The base of a laboratory motion rig is a closed, welded hexagon, and this part is one of its six equal sides. Its outer face lies 645 mm from the centre of the base, and it meets the next side at each end at an inside angle of 120 degrees. A levelling foot stands near each corner. Brackets on top, 80 mm above the floor, bring in the load of the legs: at worst 2,500 N at 246 mm either side of the part's middle. Keep the underside at least 40 mm off the floor. The base is painted and stands indoors; six sides are needed a year.

The part is a beam between two corners, with a load near each end. I use 35 × 35 × 2.5 mm square tube in S235, which welds easily and leaves 45 mm under the frame.

The centreline is 725 mm long, so each load acts 116 mm from its corner: 2,500 N × 116 mm = 290 N m. With a section modulus of about 3,100 mm³ that is 94 MPa, well below the steel's 235.

Both ends are sawn 30 degrees off square, so that equal pieces close the hexagon without filler plates. The outer face is then 745 mm long. The six hollow sides form a closed ring once welded, so a 4 mm hole in the middle of the lower wall lets the hot air out.

CAD program (build123d, mm):

```python
"""Frame tube. The origin is the middle of the tube, 627.5 mm from the centre of the base and 62.5 mm above the floor; y points outward, z up."""

import math
from build123d import *

TAN30 = math.tan(math.radians(30))
FRAME_FLAT = 645
TUBE, TUBE_WALL, TUBE_R, VENT_D = 35, 2.5, 4, 4
TUBE_LINE = FRAME_FLAT - TUBE / 2


def tube_section(plane):
    with BuildSketch(plane) as sketch:
        RectangleRounded(TUBE, TUBE, TUBE_R)
        RectangleRounded(TUBE - 2 * TUBE_WALL, TUBE - 2 * TUBE_WALL, TUBE_R - TUBE_WALL, mode=Mode.SUBTRACT)
    return sketch.sketch


with BuildPart() as p:
    extrude(tube_section(Plane.YZ), FRAME_FLAT, both=True)
    for side in (1, -1):
        split(bisect_by=Plane(origin=(side * TUBE_LINE * TAN30, 0, 0), z_dir=(-side, TAN30, 0)))
    with Locations((0, 0, -TUBE / 2)):
        Cylinder(VENT_D / 2, 3 * TUBE_WALL, mode=Mode.SUBTRACT)  # vents the welded ring

result = p.part
```
